Farm sun, dust and dew must be kept off the electronics on a survey drone's hub by a light cover that lifts off by hand; 3,000 a year are needed. Measured from the hub's centre in the plane of the arms, x sideways and y aft, it sits on three posts at (±55, −60) and (0, 80), through grommets made for a 5 mm hole in a 1.5 mm panel whose outer face is 26 mm up at the front pair and 39 mm at the rear. Below it are a board 180 × 194 mm, its top at 12.6 mm, and a controller 40 × 56 mm reaching 39 mm, both giving off some heat; six 16 mm arm tubes leave under its edge; and on top goes a satellite receiver with a 40 mm round foot, whose compass must be at least 40 mm above the board.

Sunlight settles the material: ASA keeps its toughness outdoors, where ABS turns brittle. The shell is injection moulded with a 1.5 mm wall, which is also the panel thickness that the grommets need.

The form is a set of flat facets with 3 mm blends, which stiffen a thin shell without ribs. The steepest, at the tail, leans 9° from the direction of draw, so the mould opens without slides.

A flat crown at 61.5 mm carries the receiver, 49 mm above the board, and takes the moulding gate, whose scar the receiver covers. Three recesses bring the wall down to the posts at 26 and 39 mm. The blends don't reach the edges where they cut through the outer facets. Cracks start at sharp inside corners, and the grommets pull close by, so these edges have a radius of their own: 0.75 mm inside, half the wall, and 2.25 mm outside, which keeps the wall even. The lower edge rises from 8 mm at the nose to 19 mm at the tail, and so passes over the arm tubes. Three slots on each side, 15 × 2.4 mm seen from above and 23 mm long on the sloping wall, let warm air out. They are open to the sky, so a little dust and dew falls through. Further forward, at x = ±76 and y = 22 to 34, it would land on the board near its edge. Only screws are fitted there, but the board is to be kept clean and dry too, so the slots are centred on x = ±81 and y = 48, 54 and 60. There the board's corner is cut away, along a line from (±86, 26) to (±66, 58), and what falls straight through passes 2 mm or more outside it.

The model, in CadQuery:

```python
"""Canopy."""

import cadquery as cq

CANOPY_WALL, CANOPY_TOP, CANOPY_ROOM, CANOPY_BLEND = 1.5, 61.5, 240, 3
RECESS_EDGE = 1.5 * CANOPY_WALL  # radius outside, which leaves half the wall inside
CANOPY_FACETS = {
    "crown": [(0, 0, CANOPY_TOP), (20, 0, CANOPY_TOP), (0, 20, CANOPY_TOP)],
    "forehead": [(0, -37, CANOPY_TOP), (18, -37, CANOPY_TOP), (0, -100, 23.5)],
    "nose": [(0, -100, 23.5), (14, -100, 23.5), (0, -106, 8)],
    "cheek": [(14, -100, 23.5), (37, -73, 40), (52, -87, 11)],
    "brow": [(18, -37, CANOPY_TOP), (61, 8, 54), (37, -73, 40)],
    "skirt": [(52, -87, 11), (91, -37, 16), (49, -78, 26)],
    "flank": [(61, 8, 54), (91, -37, 16), (92, 61, 19)],
    "wing": [(31, -9, CANOPY_TOP), (61, 8, 54), (31, 92, 60)],
    "haunch": [(32, 92, 60), (92, 61, 19), (36, 100, 19)],
    "tail": [(0, 100, 19), (30, 100, 19), (0, 93, CANOPY_TOP)],
}
FRONT_SEAT, REAR_SEAT = 26, 39
FRONT_RECESS = [[(0, 0, FRONT_SEAT), (20, 0, FRONT_SEAT), (0, 20, FRONT_SEAT)], [(47, -80, FRONT_SEAT), (47, -58, FRONT_SEAT), (39, -45, 47)],
                [(47, -58, FRONT_SEAT), (60, -42, FRONT_SEAT), (39, -45, 47)], [(60, -42, FRONT_SEAT), (79, -40, FRONT_SEAT), (55, -26, 46)]]
REAR_RECESS = [[(0, 0, REAR_SEAT), (20, 0, REAR_SEAT), (0, 20, REAR_SEAT)], [(0, 25, CANOPY_TOP), (20, 25, CANOPY_TOP), (0, 68, REAR_SEAT)],
               [(23, 25, CANOPY_TOP), (32, 92, 60), (13, 97, REAR_SEAT)], [(-23, 25, CANOPY_TOP), (-32, 92, 60), (-13, 97, REAR_SEAT)]]
CANOPY_RIM = [(-120, 8), (-104, 8), (-78, 13.2), (-37, 16), (61, 19), (120, 19)]  # y, z
FRONT_POST, REAR_POST = (55, -60), (0, 80)
VENTS, VENT_L, VENT_W, VENT_ANGLE = [(81, 48), (81, 54), (81, 60)], 15, 2.4, -22  # outside the board's cut-away corners
POST_GROMMET = (3, 5, 8, CANOPY_WALL, 1.5)  # bore, hole, flange, panel, flange thickness

POSTS = [FRONT_POST, (-FRONT_POST[0], FRONT_POST[1]), REAR_POST]


def facet_plane(corners, inside, inset):
    """The plane through three corners, facing away from the point inside and moved in by inset."""
    a, b, c = [cq.Vector(*corner) for corner in corners]
    normal = (b - a).cross(c - a).normalized()
    if normal.dot(a - cq.Vector(*inside)) <= 0:
        normal = normal * -1
    return cq.Plane(origin=a - normal * inset, normal=normal)


def faceted(facets, inside, inset):
    """The room within the facets, with blended creases."""
    block = cq.Workplane("XY").box(CANOPY_ROOM, CANOPY_ROOM, CANOPY_ROOM / 3, centered=(True, True, False))
    for corners in facets:
        plane = facet_plane(corners, inside, CANOPY_BLEND)
        block = block.cut(cq.Workplane(plane).rect(4 * CANOPY_ROOM, 4 * CANOPY_ROOM).extrude(2 * CANOPY_ROOM))
    skin = block.solids().val().shell([], CANOPY_BLEND - inset, kind="arc")
    outer = max(skin.Shells(), key=lambda shell: shell.Area())
    return cq.Workplane(obj=cq.Solid.makeSolid(outer))


def sharp_edges(body):
    """The edges at which two faces meet without a blend."""
    faces = [(face, face.Edges()) for face in body.faces().vals()]
    sharp = []
    for edge in body.edges().vals():
        middle = edge.positionAt(0.5)
        normals = [face.normalAt(middle) for face, sides in faces if any(edge.isSame(side) for side in sides)]
        if normals[0].dot(normals[-1]) < 0.97:
            sharp.append(edge)
    return sharp


def canopy_body(inset=0):
    """The canopy as a solid; with an inset, the room under it."""
    right = list(CANOPY_FACETS.values())
    left = [[(-x, y, z) for x, y, z in corners] for corners in right if corners[0][0]]
    recess = faceted(FRONT_RECESS, (*FRONT_POST, FRONT_SEAT + 5), -inset)
    dome = (
        faceted(right + left, (0, 0, 0), inset)
        .cut(recess)
        .cut(recess.mirror("YZ"))
        .cut(faceted(REAR_RECESS, (*REAR_POST, REAR_SEAT + 5), -inset))
    )
    return dome.newObject(sharp_edges(dome)).fillet(RECESS_EDGE - inset)  # where the recesses cut through the facets


def under_rim():
    """All that lies below the canopy's rim."""
    return (
        cq.Workplane("YZ")
        .polyline([
            (-CANOPY_ROOM, -CANOPY_TOP),
            (-CANOPY_ROOM, CANOPY_RIM[0][1]),
            *CANOPY_RIM[1:-1],
            (CANOPY_ROOM, CANOPY_RIM[-1][1]),
            (CANOPY_ROOM, -CANOPY_TOP),
        ])
        .close()
        .extrude(CANOPY_ROOM, both=True)
    )


canopy = canopy_body().cut(canopy_body(CANOPY_WALL)).cut(under_rim())
for side in (1, -1):
    canopy = canopy.cut(
        cq.Workplane("XY")
        .pushPoints([(side * x, y) for x, y in VENTS])
        .slot2D(VENT_L, VENT_W, side * VENT_ANGLE)
        .extrude(CANOPY_TOP)
    )
canopy = canopy.cut(cq.Workplane("XY").pushPoints(POSTS).circle(POST_GROMMET[1] / 2).extrude(CANOPY_TOP))

result = canopy
```
